A flat arm carries a cleaning head beside a post. Datum: the head's M4 screw, on the arm's seat face; x back along the jet, y square to it and upward. Vertical leans 38° from y towards +x.

- Head: flat 8.4 wide, 17 long; shifts 3 mm each way along x.
- Cradle plate under the head: x −22 to 18, y −23.5 to −17.5, reaching 2 mm past the seat face. Rigid joint.
- Post: vertical face whose lower end is at (−20.7, 66.9), with a slot 6.2 wide, 6 deep and 29.2 high. Rigid joint.
- Rinse tube 6.35 mm along x at y = 17, touching the arm. Its clip is 8 wide, band 0.8 thick, M3 screw at (0, 25); it must not turn.
- Wafer: level, 32 mm below datum; keep 2 mm clear.
- Knock: 50 N sideways at x = 9, y = 0.
- Chemical spray, no metal. 300 a year.

PVC plate resists the spray and can be hot-gas welded to parts of the same plastic, which gives both rigid joints. The arm is milled from 6 mm plate, which also fits the post's slot.

The strip up to the post is 23 mm wide. The knock acts about 73 mm from its upper end: 50 × 73 / (23 × 6² / 6) = 26 MPa, about half of PVC's yield. A 10 mm radius eases the inner corner where the strip leaves the seat, and a 6 mm tongue enters the post.

A square lower front corner would reach 32 mm below the datum and touch the wafer. A 5 mm bevel lifts it 3 mm clear.

The cradle sits in a rebate 2 mm deep. A 4.5 mm slot with 6 mm of travel lets the head shift. The clip lies in a pocket 8.2 mm wide and 0.8 mm deep, so it cannot turn and the tube rests on the arm.

The part in FreeCAD (millimetres):

```python
"""Arm."""

import FreeCAD as App
import Part
from FreeCAD import Vector
from math import cos, radians, sin

TILT = 38  # the jet, below level
SEAT = 17.5  # from the axis to the two flats that lie on arm and cradle
MOUNT_CLEAR, MOUNT_TRAVEL = 4.5, 6  # slots along the jet set the gap to the wafer
RINSE_X = 17
CLIP_T = 0.8
CLIP_SPAN = 8
CLIP_HOLE = 3.4
SHEET = 6  # at about 34 MPa the arm bears a knock on the head of 65 N sideways
SEAT_FRONT, SEAT_REAR, SEAT_TOP = -22, 18, 17
TOE = 5  # the lower front edge is bevelled to clear the wafer
REBATE = 2
NEST_W, NEST_L, NEST_R = 8.2, 22, 3.5  # the clip is sunk in the arm, so that it can't turn
KNEE_AT, KNEE_R = -4.5, 10
ARM_W, ARM_L, ARM_ANGLE = 23, 52.5, 72
TENON = 6
SEAT_BOTTOM = -SEAT - SHEET
ARM_WAY = Vector(-cos(radians(ARM_ANGLE)), sin(radians(ARM_ANGLE)), 0)
PLUMB = Vector(sin(radians(TILT)), cos(radians(TILT)), 0)
KNEE = Vector(KNEE_AT, SEAT_TOP, 0)
ARM_FOOT = KNEE + ARM_WAY * ARM_L
SEAM_L = ARM_W / cos(radians(ARM_ANGLE - TILT))
ARM_TOP = ARM_FOOT + PLUMB * SEAM_L

x, r = MOUNT_TRAVEL / 2, MOUNT_CLEAR / 2
slot_wire = Part.Wire([
    Part.makeLine(Vector(-x, -r, 0), Vector(x, -r, 0)),
    Part.Arc(Vector(x, -r, 0), Vector(x + r, 0, 0), Vector(x, r, 0)).toShape(),
    Part.makeLine(Vector(x, r, 0), Vector(-x, r, 0)),
    Part.Arc(Vector(-x, r, 0), Vector(-x - r, 0, 0), Vector(-x, -r, 0)).toShape(),
])
mount_slot = Part.Face(slot_wire).extrude(Vector(0, 0, SHEET))

clip_nest = Part.makeBox(NEST_W, NEST_L, CLIP_T,
                         Vector(-NEST_W / 2, RINSE_X + CLIP_SPAN / 2 + CLIP_T - NEST_L / 2, 0))
clip_nest = clip_nest.makeFillet(NEST_R, [e for e in clip_nest.Edges if e.BoundBox.ZLength > CLIP_T / 2])

heel = ARM_TOP + ARM_WAY * ((SEAT_REAR - ARM_TOP.x) / ARM_WAY.x)
tenon = Vector(-PLUMB.y, PLUMB.x, 0) * TENON
outline = Part.makePolygon([
    Vector(SEAT_FRONT + TOE, SEAT_BOTTOM, 0),
    Vector(SEAT_REAR, SEAT_BOTTOM, 0),
    heel,
    ARM_TOP,
    ARM_TOP + tenon,
    ARM_FOOT + tenon,
    ARM_FOOT,
    KNEE,
    Vector(SEAT_FRONT, SEAT_TOP, 0),
    Vector(SEAT_FRONT, SEAT_BOTTOM + TOE, 0),
    Vector(SEAT_FRONT + TOE, SEAT_BOTTOM, 0),
])
arm = Part.Face(outline).extrude(Vector(0, 0, SHEET))
knee_mid = KNEE + Vector(0, 0, SHEET / 2)
arm = arm.makeFillet(KNEE_R, [e for e in arm.Edges if (e.CenterOfMass - knee_mid).Length < 0.01])

rebate = Part.makeBox(SEAT_REAR - SEAT_FRONT, SHEET, REBATE, Vector(SEAT_FRONT, SEAT_BOTTOM, 0))
arm = arm.cut(rebate)
arm = arm.cut(mount_slot)
arm = arm.cut(clip_nest)
arm = arm.cut(Part.makeCylinder(CLIP_HOLE / 2, SHEET + 2, Vector(0, RINSE_X + CLIP_SPAN, -1)))

result = arm
Part.show(result)
```
